The keel is the sole bone of a prosthetic foot: it carries the wearer from heel to toes. Separate rubber springs at the ankle give the foot its flex, so this part needn't.

Datum: the ankle bracket's flat seat, above the keel, x forward from below the ankle. The seat runs from −38 to 49, where its front corner is rounded off, with two M8 bolts at 10 and 34 and a 42 × 22 mm steel plate under their heads. A foam cushion 35 mm wide is glued underneath from −38 to −1. The rubber foot shell grips the tip in a pocket, from 114 to 132, 36.6 mm wide and 10.3 mm high. Its heel ledge hooks over the rear end from −38.5 to −47.

Forefoot load, at 123: 1,050 N at every toe-off, and 2,500 N once as proof. Heel proof: 2,500 N at −20. Damp inside, 200 a year.

Since the flex is elsewhere, a stiff flat plate will do, and it can be cut by water jet without a mould. 7075-T6 carries the repeated bending at low mass; anodising protects it from the damp. It mustn't be laser cut: the heat leaves fine cracks along the edges of this alloy, from which the repeated bending could break it.

The worst bending is at the seat's front edge, 74 mm behind the forefoot's load. There the plate is widest, 46 mm, and at 10 mm thick it sees 1,050 × 74 / 767 mm³ = 101 MPa at toe-off and 241 MPa at proof. The heel's load falls under the seat and hardly bends it.

From the wide part, between 25 and 70, the outline narrows to 36 mm at both ends: in front to enter the shell's pocket with 0.3 mm each side, behind to back the cushion. It is 179 mm long, from −47 to 132. All corners are rounded 12 mm, and tumbling takes off the edges that could cut the rubber. The bolt holes are 9 mm.

The model, in FreeCAD:

```python
"""Keel."""

import math

import FreeCAD as App
import Part
from FreeCAD import Vector

SEAT_BACK = -38
KEEL_BOLTS = (10, 34)
KEEL_HOLE = 9
KEEL_T, KEEL_HEEL, KEEL_TOE, KEEL_END_W, KEEL_W, KEEL_WIDE, KEEL_ROUND = 10, -47, 132, 36, 46, (25, 70), 12
POCKET_L = 18


def keel_outline():
    half = [(KEEL_HEEL, KEEL_END_W / 2), (SEAT_BACK / 2, KEEL_END_W / 2), *((along, KEEL_W / 2) for along in KEEL_WIDE), (KEEL_TOE - POCKET_L, KEEL_END_W / 2), (KEEL_TOE, KEEL_END_W / 2)]
    points = [Vector(x, -y, 0) for x, y in half] + [Vector(x, y, 0) for x, y in reversed(half)]

    # each corner as the start, middle and end of its rounding arc
    corners = []
    for i, point in enumerate(points):
        back = (points[i - 1] - point).normalize()
        ahead = (points[(i + 1) % len(points)] - point).normalize()
        inward = (back + ahead).normalize()
        half_angle = back.getAngle(ahead) / 2
        setback = KEEL_ROUND / math.tan(half_angle)
        depth = KEEL_ROUND / math.sin(half_angle) - KEEL_ROUND
        corners.append((point + back * setback, point + inward * depth, point + ahead * setback))

    edges = []
    for i, (start, middle, end) in enumerate(corners):
        edges.append(Part.Arc(start, middle, end).toShape())
        edges.append(Part.LineSegment(end, corners[(i + 1) % len(corners)][0]).toShape())
    return Part.Face(Part.Wire(edges))


keel = keel_outline().extrude(Vector(0, 0, -KEEL_T))
for along in KEEL_BOLTS:
    keel = keel.cut(Part.makeCylinder(KEEL_HOLE / 2, KEEL_T + 2, Vector(along, 0, -KEEL_T - 1)))

result = keel
Part.show(result)
```
